- Runs from front to back in a deep drawer, divides its stock, and braces floor, front and back.
- Datum: top of the drawer's floor, at mid-length.
- Front and back plates are 637 mm apart. The drawer's side walls are 217 mm high, and the next drawer passes just above them.
- A buffer strikes the back plate in line with one of a drawer's two such parts, 13 mm above the floor, with up to 750 N whenever the drawer is shut.
- Loose cross dividers, 0.6 mm thick, are dropped in from above at any of 12 places, 49 mm apart and centred on the datum. Each straddles this part with a slot in its lower 130 mm.
- Users' hands brush along the top edge.
- Needed: 400 a year, two per drawer.

The buffer's blow settles how this part is held. It has a 12 mm foot along the floor and 12 mm flanges at both ends, all for spot welds, so the 750 N pass from the back plate into floor and front. Counting only the foot and the lowest 26 mm of wall, 29 mm² carry them: 26 MPa. That allows 0.76 mm DC01, which takes little room from the stock.

Twelve slots, 1.4 mm wide, are open at the top and end 129 mm above the floor. A divider's own slot covers the part below, so the two interlock and the divider still reaches the floor. The uncut lower wall stays whole where the load runs.

The top edge is turned over by 5 mm, since thin sheet would cut a hand. The finished height is 215 mm, 2 mm below the drawer's sides. Laser cutting, hemming and folding come before welding, and paint after it.

CAD program (build123d, mm):

```python
"""Partition 200."""

import math
from build123d import *

LIGHT = 1.21
SKIN = 1.52
HEM, HEM_ANGLE = 5, 175  # on thin rims that a hand meets
ZONE = 900
STEPS = 16
PITCH = ZONE / STEPS
FRONT_Y = 12
FRONT_GAP = (2, 1)
TRAY_L = 637
TRAY_RIM = 10
TRAY_DROP = 3
TRAY_Y = FRONT_Y + SKIN
TRAY_Z = FRONT_GAP[0] + SKIN
PARTITION_T = 0.76
PARTITION_FOOT = 12
GRID = 49
SLOT_W = 1.4
SLOT_Y = [TRAY_Y + GRID * k for k in range(1, TRAY_L // GRID)]


def section(corners, t):
    """The section of a folded sheet: corners are the mould lines of one face, and the metal lies to their left."""
    near = [Vector(*c) for c in corners]
    ways = [(b - a).normalized() for a, b in zip(near, near[1:])]
    lefts = [Vector(-w.Y, w.X) for w in ways]
    far = [p + (m + n) * t / (1 + m.dot(n)) for p, m, n in zip(near, [lefts[0], *lefts], [*lefts, lefts[-1]])]
    with BuildSketch() as sketch:
        Polygon(*near, *reversed(far), align=None)
        for a, b, p, q in zip(ways, ways[1:], near[1:], far[1:]):
            outside, inside = (p, q) if a.cross(b).Z > 0 else (q, p)
            fillet(sketch.vertices().sort_by_distance(outside)[0], 2 * t)
            fillet(sketch.vertices().sort_by_distance(inside)[0], t)
    return sketch.sketch


def bend(plane, a, b, angle, t):
    """Folds the edge a-b of a sheet that lies on plane, left of that edge. Returns the new wall's plane: origin mid-bend, y outward."""
    a, b = plane.from_local_coords(a), plane.from_local_coords(b)
    edge = Plane((a + b) / 2, x_dir=a - b, z_dir=plane.z_dir)
    half = (b - a).length / 2
    axis = Axis(edge.from_local_coords((0, 0, 2 * t if angle > 0 else -t)), edge.x_dir * math.copysign(1, angle))
    cut = Face(Wire.make_polygon([edge.from_local_coords(p) for p in ((-half, 0, 0), (half, 0, 0), (half, 0, t), (-half, 0, t))]))
    revolve(cut, axis, abs(angle))
    return Plane(Vector(Vertex(edge.origin).rotate(axis, abs(angle))), x_dir=edge.x_dir, z_dir=edge.z_dir.rotate(axis, abs(angle)))


def hem(plane, start, end, top, t):
    """Turns over a sheet's upper edge, which lies at y = top on its plane."""
    with BuildSketch(bend(plane, (end, top), (start, top), HEM_ANGLE, t)) as leg:
        Rectangle(end - start, HEM, align=(Align.CENTER, Align.MIN))
    extrude(leg.sketch, t)


def across(y):
    """The plane of x and z at depth y; it extrudes toward the front."""
    return Plane.XZ.offset(-y)


def inside_height(steps):
    """From the tray's floor to the top of partitions and dividers."""
    return steps * PITCH - TRAY_DROP - TRAY_Z - LIGHT - 2


steps = 4

t, half = PARTITION_T, TRAY_L / 2
top = inside_height(steps) - 2 * t
with BuildPart() as partition:
    extrude(across(0) * section([(0, top), (0, 0), (PARTITION_FOOT, 0)], t), half - 2 * t, both=True)
    extrude(Plane.XY.offset(4) * section([(PARTITION_FOOT, half), (0, half), (0, -half), (PARTITION_FOOT, -half)], t), top - 10)
    hem(Plane.YZ, TRAY_RIM + 2 - half, half - TRAY_RIM - 2, top, t)
    with BuildSketch(Plane.YZ):
        with Locations((0, inside_height(steps) * 0.6)):
            with GridLocations(GRID, 1, len(SLOT_Y), 1):
                Rectangle(SLOT_W, top, align=(Align.CENTER, Align.MIN))
    extrude(amount=PARTITION_FOOT, mode=Mode.SUBTRACT)

result = partition.part
```
